The 12 kg battery of a tracked vehicle, 260 mm wide, 380 mm long and 140 mm high with edges rounded to 5 mm, needs a seat that keeps it from sliding lengthwise when the vehicle hits a wall, which loads it with 5 g or 590 N. From the battery's centre, the seat lies on two cross bearers at 120 mm fore and aft; on each, M6 nut heads 13 mm across and 1.5 mm high stand 148 mm to either side. Foam strips 30 mm wide, squeezed to 7 mm, lie over the bearers under the battery, and the feet of two hold-down straps, reaching out to 157 mm, must clamp seat and nut heads together. Damp collects below, and 30 are built a year.

The nut heads decide the thickness. In 1.5 mm sheet with 14 mm holes they lie flush, so the strap feet clamp flat on both, and the heads also locate the tray. Aluminium 5052 needs no coating in the damp.

The sheet is laser-cut and both ends are folded up as 30 mm lips. They stand 384 mm apart inside, 2 mm clear of the battery at each end. In a collision 590 N pushes on one lip about 20 mm above its fold: 590 x 20 / (316 x 1.5² / 6) = 100 MPa, against a yield near 160. Lower lips would barely reach past the foam and the battery's rounded edge.

The 316 mm width carries the whole strap feet. A 220 x 180 mm window between the foam strips saves weight where nothing rests, and lets water through.

The part in CadQuery (millimetres):

```python
"""Battery tray."""

import cadquery as cq

wing_t = 1.5
rivet_nut_head_d = 13
battery = (260, 380, 140)
tray_lip = 30
tray_window = (220, 180)
strap_foot = 26
strap_pitch = 240
strap_bolt_x = battery[0] / 2 + 1 + strap_foot - 9

tray_w = 2 * (strap_bolt_x + 10)
tray_half = battery[1] / 2 + 2 + wing_t

inside = (
    cq.Workplane("XY")
    .box(tray_w, 2 * (tray_half - wing_t), tray_lip, centered=(True, True, False))
    .edges("|X and <Z")
    .fillet(wing_t)
    .translate((0, 0, wing_t))
)
strap_holes = (
    cq.Workplane("XY")
    .rarray(2 * strap_bolt_x, strap_pitch, 2, 2)
    .circle(rivet_nut_head_d / 2 + 0.5)
    .extrude(wing_t)
)
window = cq.Workplane("XY").rect(*tray_window).extrude(wing_t).edges("|Z").fillet(20)

tray = (
    cq.Workplane("XY")
    .box(tray_w, 2 * tray_half, tray_lip, centered=(True, True, False))
    .edges("|X and <Z")
    .fillet(2 * wing_t)
    .cut(inside)
    .cut(strap_holes)
    .cut(window)
)

result = tray
```
